At the top of each manipulator leg, this part links the leg's eye to the platform. It turns about a radial axis (x) in the platform and holds the eye's cross pin (y). Datum: where the two axes cross.
- Eye: 47 mm in diameter, 41 mm wide over its bearings' inner rings. It swings 47 degrees one way and 23 the other.
- Cross pin: 12 mm, entering the far ear by 7 mm, with a 24 mm head that slides in the near ear to preload the bearings. An M5 countersunk screw pulls its tip; an M4 screw locks its head.
- Platform block: its face is 53 mm behind the datum.
- In the block: two bearings of 25 mm bore with a spacer, 36 mm in all, after a 4 mm abutment ring. An M25 x 1.5 locknut clamps them.
- Twist about the leg: 410 N m. Thrust: 860 N.
- Make three a year.

The twist bends the shank where it leaves the fork: 410,000 / 1,534 = 267 MPa on 25 mm, before any notch effect. So fork and shank are one piece of toughened 42CrMo4 with a 2 mm fillet at the root. A screwed-in shank would put a thread at that spot.

The U is 66 mm wide and 47 mm high. Its back lies 52 mm behind the datum, 1 mm clear of the block, and the web is 21 mm thick. The gap is 42 mm for a 41 mm eye. The spare millimetre lies on the side of the pin's head, so the bearings are drawn against the other ear. A flare at the mouth leads the eye in.

The journal ends 2 mm short of the stack, so the nut clamps bearings and not a shoulder. The U is milled, the shank turned on a centre, and both pin bores are made from one side, in line. Journal and fillet are ground last.

The model, in CadQuery:

```python
"""Fork. Fork and shank in one piece, with a fillet at the root."""

import cadquery as cq

EDGE = 0.5  # lead-in chamfer
BREAK = 0.4  # on a cut edge that a hand meets
CLOSE = 0.01
K5 = 0.01
RUNOUT = 2
PITCH = {4: 0.7, 5: 0.8, 6: 1, 8: 1.25, 10: 1.5, 25: 1.5}
CLEARANCE = {4: 4.5, 5: 5.5, 6: 6.6, 8: 9, 10: 11}
COUNTERSINK = 2.24  # times the thread, ISO 10642
PIVOT_BORE = 25
PIVOT_B = 12
PIVOT_THREAD_L = 14
EYE_SPAN, EYE_ROOM = 41, 1  # over the two inner rings, and what the fork's gap has to spare on the side of the pin's head
FORK_W = 66
FORK_H = 47
FORK_BACK = 52
FORK_OUTER_R = 14
PIN_LOCK_Y = -27
FORK_INNER, FORK_INNER_R, FORK_FLARE, SHANK_FILLET = 31, 8, (6, 1.5), 2
SHIM_T = 4
PIN_D = 12
PIN_HEAD_D = 24
PIN_IN = 7
FORK_GAP = EYE_SPAN + EYE_ROOM
LUG_SPACER = 12
LUG_STACK = 2 * PIVOT_B + LUG_SPACER


def clevis(height, width, gap, back, inner, outer_r, inner_r, gap_y=0):
    """A U that opens toward +x, its ears round about the y axis."""
    room = (
        cq.Workplane("XY", origin=(-inner, gap_y, 0))
        .box(inner + height, gap, 2 * height, centered=(False, True, True))
        .edges("|Z and <X")
        .fillet(inner_r)
    )
    return (
        cq.Workplane("XZ", origin=(0, width / 2, 0))
        .moveTo(0, height / 2)
        .threePointArc((height / 2, 0), (0, -height / 2))
        .lineTo(-back, -height / 2)
        .lineTo(-back, height / 2)
        .close()
        .extrude(width)
        .edges("|Z and <X")
        .fillet(outer_r)
        .cut(room)
    )


def clevis_edges(part):
    """The edges all round a U's inside and outside."""
    return part.edges("not |Z").filter(lambda e: e.Center().x < -CLOSE or e.BoundingBox().xlen > CLOSE)


def shank(root, length):
    """The journal under a stack of that length, the thread's relief and the thread."""
    pitch = PITCH[PIVOT_BORE]
    journal_r, relief_r, thread_r = (PIVOT_BORE + K5) / 2, (PIVOT_BORE - 1.5 * pitch) / 2, PIVOT_BORE / 2
    lead = 0.75 * pitch
    shoulder = root - length + RUNOUT
    thread = shoulder - 2 * pitch
    end = shoulder - PIVOT_THREAD_L
    return (
        cq.Workplane("XY")
        .polyline([
            (root, 0),
            (root, journal_r),
            (shoulder + EDGE, journal_r),
            (shoulder, journal_r - EDGE),
            (shoulder, relief_r),
            (thread, relief_r),
            (thread - lead, thread_r),
            (end + lead, thread_r),
            (end, thread_r - lead),
            (end, 0),
        ])
        .close()
        .revolve(360, (0, 0, 0), (1, 0, 0))
    )


body = clevis(FORK_H, FORK_W, FORK_GAP, FORK_BACK, FORK_INNER, FORK_OUTER_R, FORK_INNER_R, -EYE_ROOM / 2)

length, flare = FORK_FLARE  # leads the eye in
mouth = (
    cq.Workplane("XY", origin=(FORK_H / 2, -EYE_ROOM / 2, 0))
    .polyline([
        (-length, -FORK_GAP / 2),
        (length, -FORK_GAP / 2 - 2 * flare),
        (length, FORK_GAP / 2 + 2 * flare),
        (-length, FORK_GAP / 2),
    ])
    .close()
    .extrude(FORK_H, both=True)
)
body = clevis_edges(body.cut(mouth)).chamfer(BREAK)

body = (
    body.union(shank(-FORK_BACK, SHIM_T + LUG_STACK))
    .edges(cq.selectors.NearestToPointSelector((-FORK_BACK, 0, 0)))
    .fillet(SHANK_FILLET)
)

head_side = cq.Workplane("XZ", origin=(0, -FORK_W / 2, 0))
screw_side = cq.Workplane("ZX", origin=(0, FORK_W / 2, 0))
lock_side = cq.Workplane("XY", origin=(0, PIN_LOCK_Y, FORK_H / 2))

result = (
    body.copyWorkplane(head_side)
    .cskHole(PIN_HEAD_D, PIN_HEAD_D + 2 * EDGE, 90, depth=FORK_W / 2)
    .copyWorkplane(head_side)
    .hole(PIN_D, FORK_W / 2 + EYE_SPAN / 2 + PIN_IN + 1)
    .copyWorkplane(screw_side)
    .cskHole(CLEARANCE[5], COUNTERSINK * 5, 90, depth=FORK_W / 2)
    .copyWorkplane(lock_side)
    .hole(4, FORK_H / 2)
)
```
